Design the cover for the servo bay in the belly of a hand-launched foam drone that lands on grass; it is opened only to adjust the linkages. Take the middle of the bay as datum and measure aft along the belly: the opening is 84 mm long at the keel and 87 mm at its upper edges, its sides reach 19 mm up from the belly, and the recess round it is 0.75 mm deep and runs from −62.5 to +69.5 mm at the keel and 0.4 mm further each way at its upper edges, on a rounded pod that is about 62 mm wide at 24 mm above the belly. A landing skid overhangs the middle 33 mm of the recess's width ahead of −56 mm, a nut for a 2.2 mm tapping screw sits in the foam at +53 mm, air lifts the cover with about 1 N at 15 m/s, and 20,000 are needed a year.

With 1 N to hold, the cover can be a thin shell: ABS, vacuum formed to the pod's own curve, 0.7 mm thick so that it stays flush in the recess. It wraps 24 mm up the sides. That closes the opening and makes a trough, which is far stiffer than a flat sheet.

It is 124 mm long, from −62 to +62 mm. The front 6 mm goes under the skid, so the leading edge needs no fastener, and grass can't get behind its middle 33 mm. On each side some 22 mm of the edge, measured up the flank, lies outside the skid, flush with the foam but behind a gap of 0.7 to 0.9 mm where a stalk can still catch. A strip of clear tape must close that whole length on both sides before flight; grass scuffs it, so it is checked before each flight and renewed when it lifts or the cover has been off. The recess leaves just over 7 mm behind the cover, enough to slide it back and free that edge. One 2.4 mm hole at +53 mm takes the screw, 9 mm from the rear edge. There are no other holes, so the plug is plain and only the outline and one hole are worked after forming.

The part in build123d (millimetres):

```python
"""Servo hatch. Its front edge slides under the skid, and one screw holds its rear.

X runs aft from the middle of the bay. Z points down, out through the belly; Z = 0 is at the hatch's upper edges, 24 mm inside the belly.
"""

import math
from functools import cache
from build123d import *

POD = [(44, 71, 115, 23.5, 93, 5, 5), (62, 62, 123, 27.5, 93, 5, 5), (90, 51, 135, 32.5, 94, 4.5, 4.5), (135, 33, 167, 38.5, 100, 4, 4),
       (220, 9, 187, 41.5, 99, 4, 5), (300, 1, 190, 41.5, 93, 4, 7), (380, 2, 190, 41, 90, 4, 7), (470, 10, 181, 40, 88, 4, 4.5),
       (570, 26, 163, 36, 88, 3.8, 3.8), (680, 42, 145, 30, 88, 3.3, 3.3), (800, 51, 131, 24, 88, 3.3, 3.3), (930, 55, 120, 21, 87, 3.3, 3.3),
       (1040, 55, 115, 19, 86, 3.3, 3.3), (1120, 55, 122, 18, 87, 3.3, 3.3), (1190, 55, 127, 16.5, 88, 3.3, 3.3), (1245, 54, 127, 12.5, 89, 3.3, 3.3),
       (1305, 54, 127, 7, 90, 3.3, 3.3)]
POD_FULLNESS = 2.3
TAPPING_CLEAR = 2.4
SHELL = 0.7
HATCH = Pos(485, 0, 36) * Rot(0, -8, 0) * Rot(180, 0, 0)
HATCH_LENGTH = 124
HATCH_SCREW = 53


def between(rows, k, t):
    """The row at fraction t from row k to the next, on curves that never overshoot."""
    steps = spacing(rows)
    rates = [[(v - u) / h for u, v in zip(a, b)] for a, b, h in zip(rows, rows[1:], steps)]
    slopes = [rates[0], *([2 * p * q / (p + q) if p * q > 0 else 0 for p, q in zip(a, b)] for a, b in zip(rates, rates[1:])), rates[-1]]
    return [(1 + 2 * t) * (1 - t) ** 2 * a + t * t * (3 - 2 * t) * b + steps[k] * t * (1 - t) * ((1 - t) * p - t * q)
            for a, b, p, q in zip(rows[k], rows[k + 1], slopes[k], slopes[k + 1])]


def spacing(rows):
    return [math.hypot(b[0] - a[0], b[1] - a[1]) for a, b in zip(rows, rows[1:])]


def even(rows, count):
    """Rows at even steps along the outline, for a fair loft."""
    steps, out = spacing(rows), []
    for i in range(count):
        s, k = i * sum(steps) / (count - 1), 0
        while k < len(steps) - 1 and s > steps[k]:
            s, k = s - steps[k], k + 1
        out.append(between(rows, k, s / steps[k]))
    return out


def curve(points, **how):
    count = len(points) + how.get("periodic", False)
    return Edge.make_spline([Vector(p) for p in points], parameters=list(range(count)), **how)


def brick(x0, x1, y0, y1, z0, z1):
    return Solid.make_box(x1 - x0, y1 - y0, z1 - z0, Plane((x0, y0, z0)))


def point(place, *xyz):
    return (place * Pos(*xyz)).position


def way(place, *xyz):
    return point(place, *xyz) - place.position


@cache
def pod(inset=0.0, hollow=False):
    """Pod and boom, drawn in by inset, or by each row's wall if hollow."""
    rows, wires = even(POD, 37), []
    power = lambda v: math.copysign(abs(round(v, 9)) ** (2 / POD_FULLNESS), v)
    for k, (x, belly, crown, half, mid, wall, keel) in enumerate(rows):
        a, b = rows[max(k - 1, 0)], rows[min(k + 1, len(rows) - 1)]
        low, high, side = ((by if hollow else inset) * math.hypot(1, (b[i] - a[i]) / (b[0] - a[0])) for i, by in ((1, keel), (2, wall), (3, wall)))
        turns = [i * math.pi / 8 for i in range(16)]
        wires.append(Wire([curve([(x, (half - side) * power(math.cos(t)), mid + power(math.sin(t)) * (crown - high - mid if t < math.pi else mid - belly - low))
                                  for t in turns], periodic=True)]))
    return Solid.make_loft(wires)


@cache
def under_shell(start, direction):
    """The plane where a line from inside meets the hatch's inner face; its normal points out."""
    spot, normal = max(pod(SHELL).find_intersection_points(Axis(start, direction)), key=lambda hit: hit[0].dot(Vector(direction)))
    normal = Vector(normal.X, round(normal.Y, 2), normal.Z).normalized()
    return Plane(spot, Vector(1, 0, 0) - normal * normal.X, normal)


def hatch_screw_seat():
    return under_shell(tuple(point(HATCH, HATCH_SCREW, 0, 0)), tuple(way(HATCH, 0, 0, 1)))


def shell(place, region, proud=0.0):
    """The part of the pod's thin outer layer that lies in a region of a frame; proud lifts the layer off the foam."""
    with BuildPart() as cover:
        add(place.inverse() * (pod(-proud) if proud else pod()))
        add(region, mode=Mode.INTERSECT)
        add(place.inverse() * pod(SHELL - proud), mode=Mode.SUBTRACT)
    return cover.part


def lid(length):
    return brick(-length / 2, length / 2, -50, 50, 0, 70)


with BuildPart() as hatch:
    add(shell(HATCH, lid(HATCH_LENGTH)))
    with Locations(HATCH.inverse() * hatch_screw_seat().location):
        Cylinder(TAPPING_CLEAR / 2, 6, mode=Mode.SUBTRACT)

result = hatch.part
```
